Eight tailstocks share a beam that slides on two profile rails. Each rail needs a true seat on a welded base, on top of a 100 mm wide steel tube that is neither flat nor thick enough to thread.

From the middle of the seat:

- Rail 1400 long and 28 wide, with 18 M8 screws at 80 mm pitch, which reach 11 mm below the seat.
- At each end a buffer block, 40 long and 54 wide, centred at ±770 mm. Two M8 screws, 32 mm apart across the rail, reach 12 mm below the seat.
- Thrust along the rail: up to 3.6 kN.
- The seat may lie 10 to 20 mm above the tube.
- Both seats must lie in one plane after the base has been welded and stress-relieved.
- 80 a year.

The seat has to be made true after welding, so the pad is a plain S235 flat, sawn, welded to its tube and then milled on the finished base. Both pads are cut in the same set-up, which puts them in one plane whatever the welds have pulled. The bar starts 5 mm thicker to leave stock for that.

The finished thickness is 15 mm. The longest screws go in 12 mm, so they have full thread and do not touch the tube beneath. The holes are tapped right through, 18 for the rail and two for each buffer block.

The width of 60 mm leaves 3 mm on each side of a buffer block. The length of 1600 mm runs 10 mm past the blocks' outer ends, which stand at 790.

CAD program (build123d, mm):

```python
"""Tail rail pad."""

from build123d import *

Z = Vector(0, 0, 1)


def row(count, pitch, middle=0):
    return [middle + (k - (count - 1) / 2) * pitch for k in range(count)]


def grid(xs, ys):
    return [(x, y) for x in xs for y in ys]


def pair(half, middle=0):
    return [middle - half, middle + half]


RAIL_PITCH = 80
TAIL_RAIL = (1400, 18)
STOP, STOP_HOLES = (40, 54), pair(16)  # buffer blocks: along, across
BUFFER_L = 50
TAIL_STROKE = 1200
TAIL_PAD = (60, 15)
TAIL_PAD_L = 1600
TAIL_BEAM_W = 200
HIGH = (Align.CENTER, Align.CENTER, Align.MAX)


def on(points, z):
    return [(x, y, z) for x, y in points]


def holes(points, out, d, depth):
    """Holes in a face which looks along out; a tapped hole has its thread's diameter."""
    with Locations(*[Plane(p, z_dir=out) for p in points]):
        Cylinder(d / 2, depth, align=HIGH, mode=Mode.SUBTRACT)


def rail_holes(rail):
    return row(rail[1], RAIL_PITCH)


def stop_holes(half_gap):
    """The screws of two buffer blocks whose buffers stand so far from the middle."""
    return grid(pair(half_gap + BUFFER_L + STOP[0] / 2), STOP_HOLES)


with BuildPart() as pad:
    Box(TAIL_PAD_L, *TAIL_PAD, align=HIGH)
    holes(on(grid(rail_holes(TAIL_RAIL), [0]) + stop_holes((TAIL_STROKE + TAIL_BEAM_W) / 2), 0), Z, 8, TAIL_PAD[1])

result = pad.part
```
